Warm air, an emergency stop and a power switch all need a place in this part, the back half of a guide robot's round column. The column's radius is 103.5 mm. Zero is the axis and the lower seam.

It fits between a panel that ends at −0.4 and a cap that starts at 482, both with lips inside at radius 100.1. The front half has a tongue at radius 100.6 to 101.8 that reaches 3 mm behind the axis. The frame plate's back lies 20 mm in front of the axis. Screws of 3.9 × 19 mm, with 7.4 mm heads, go forward through it at x = ±86, heights 66 and 366, into the front half.

The stop button has a 22 mm thread and a 38 mm head, at 426; people slap it with 100 N. The switch has a 16 mm thread, at 351. A 50 mm fan's air leaves between 210 and 290. Yearly need: 1,000.

The shell carries seats, wells and vents in one piece, so it is injection moulded in ABS with a 3 mm wall, and opens straight back.

The screws are only 19 mm long and the plate lies far inside. Four wells therefore run from the skin to the plate, with a 9 mm bore for the heads and a 2.5 mm floor. They also pass a slap into the frame: 100 × 360 / 300 = 120 N on the upper pair, 60 N each.

Buttons need flat faces on a round wall. The stop's seat is 42 mm wide and lies 99.5 mm from the axis; the switch's is 24 mm wide at 101.5. Both keep a 2.5 mm floor for the nuts.

Twelve slots of 3 × 56 mm give about 1,990 mm², more than a 50 mm fan's open ring. Ribs at 141 and 301 stiffen the shell clear of the slots. The long edges are rebated for the front half's tongue.

CAD program (build123d, mm):

```python
"""Rear cover. Heights here count from the floor: the lower seam, the brief's zero, lies at 509. The front is toward -y."""

from math import radians, tan
from build123d import *

WALL = 3
SEAM = 0.8
DRAFT = 1
WAIST_Z = 509
COLUMN_R = 103.5
SHOULDER_Z = 991
COVER_SCREWS = [(x, z) for x in (-86, 86) for z in (575, 875)]
COLUMN_RIBS, LAP = (650, 810), 3
STOP_Z, STOP_SEAT_Y, STOP_D, SWITCH_Z, SWITCH_SEAT_Y, SWITCH_D = 935, 99.5, 22, 860, 101.5, 16
COLUMN_VENT_Z = 758
VENT_W = 3
VENT_H = 56
VENT_PITCH = 8
VENT_COUNT = 12
UPRIGHT_D = 40
SPINE_BACK = -UPRIGHT_D / 2
UP = (0, 0, 1)
FRONT = (0, -1, 0)
BACK = (0, 1, 0)
RIGHT = (1, 0, 0)
ON_BASE = (Align.CENTER, Align.CENTER, Align.MIN)
CUT, CLIP = Mode.SUBTRACT, Mode.INTERSECT
CLEARANCE = {2: 2.4, 2.5: 2.9, 3: 3.4, 4: 4.5, 5: 5.5, 6: 6.6}
SIDES = (-1, 1)


def rise(length, angle):
    return length * tan(radians(angle))


def place(x, y, z, way=UP):
    """A place whose z points that way."""
    across = RIGHT if abs(way[0]) < 1e-9 else Vector(UP).cross(Vector(way))
    return Location(Plane((x, y, z), x_dir=across, z_dir=way))


def upright(points, y, way=FRONT):
    return [place(x, y, z, way) for x, z in points]


def wall_plane(y):
    """The upright plane at y, with x across and z up; it faces the front."""
    return Plane.XZ.offset(-y)


def outline(plane, points):
    """A closed sketch through the points; a third number rounds that corner."""
    with BuildSketch(plane) as sketch:
        Polygon(*[p[:2] for p in points], align=None)
        for p in points:
            if len(p) > 2:
                fillet(sketch.vertices().sort_by_distance((*p[:2], 0))[0], p[2])
    return sketch.sketch


def pins(places, d, length, draft=0, mode=Mode.ADD):
    """Round bosses or holes that start at the places and widen by the draft."""
    with Locations(*places):
        if draft:
            Cone(d / 2, d / 2 + rise(length, draft), length, align=ON_BASE, mode=mode)
        else:
            Cylinder(d / 2, length, align=ON_BASE, mode=mode)


def drill(places, d, depth):
    pins(places, d, depth, mode=CUT)


def block(x, y, z, mode=Mode.ADD):
    """A box between two values on each axis."""
    with Locations((min(x), min(y), min(z))):
        Box(abs(x[1] - x[0]), abs(y[1] - y[0]), abs(z[1] - z[0]), align=Align.MIN, mode=mode)


def turned(profile):
    """The solid of a half section (r, z)."""
    with BuildPart() as part:
        revolve(outline(Plane.XZ, profile), Axis.Z)
    return part.part


def ring(d0, d1, z0, z1):
    return turned([(d0 / 2, z0), (d1 / 2, z0), (d1 / 2, z1), (d0 / 2, z1)])


def vents(z):
    with BuildSketch(wall_plane(0)) as sketch:
        with Locations((0, z)):
            with GridLocations(VENT_PITCH, 0, VENT_COUNT, 1):
                SlotOverall(VENT_H, VENT_W, rotation=90)
    return sketch.sketch


def column_half(side):
    """Half of the column: -1 the front, which has the inner half of the lap, 1 the back."""
    z0, z1, lap_r = WAIST_Z + SEAM / 2, SHOULDER_Z - SEAM / 2, COLUMN_R - WALL / 2
    with BuildPart() as part:
        add(ring(2 * (COLUMN_R - WALL), 2 * COLUMN_R, z0, z1))
        for z in COLUMN_RIBS:
            revolve(outline(Plane.XZ, [(lap_r, z - 0.9), (lap_r, z + 0.9), (lap_r - 9, z + 0.55), (lap_r - 9, z - 0.55)]), Axis.Z)
        block((-110, 110), (side * SEAM / 4, -side * 110), (z0 - 1, z1 + 1), CUT)
        for s in SIDES:
            if side < 0:
                extrude(outline(Plane.XY.offset(z0), [(s * (lap_r - 1.45), -1), (s * (lap_r - 0.15), -1), (s * (lap_r - 0.25), LAP), (s * (lap_r - 1.35), LAP)]), z1 - z0, dir=UP)
            else:
                extrude(outline(Plane.XY.offset(z0), [(s * 90, -1), (s * (lap_r + 0.1), -1), (s * lap_r, LAP + 0.3), (s * 90, LAP + 0.3)]), z1 - z0, dir=UP, mode=CUT)
    return part.part


BUTTON_SEATS = ((STOP_Z, STOP_SEAT_Y, STOP_D, 42), (SWITCH_Z, SWITCH_SEAT_Y, SWITCH_D, 24))  # height, face, thread, width

with BuildPart() as part:
    add(column_half(1))
    with BuildPart():
        pins(upright(COVER_SCREWS, SPINE_BACK, BACK), 13.5, 100, DRAFT)
        for z, y, _, width in BUTTON_SEATS:
            pins([place(0, y - 2.5, z, BACK)], width + 4, 10, 5)
        add(ring(0, 2 * COLUMN_R - WALL, WAIST_Z, SHOULDER_Z), mode=CLIP)
    pins(upright(COVER_SCREWS, SPINE_BACK + 2.5, BACK), 9, 100, DRAFT, CUT)
    drill(upright(COVER_SCREWS, SPINE_BACK, BACK), CLEARANCE[4], 5)
    for z, y, d, width in BUTTON_SEATS:
        pins([place(0, y, z, BACK)], width, 10, 5, CUT)
        drill([place(0, y - 5, z, BACK)], d + 0.3, 10)
    extrude(vents(COLUMN_VENT_Z), 120, dir=BACK, mode=CUT)  # air outlet

result = part.part
```
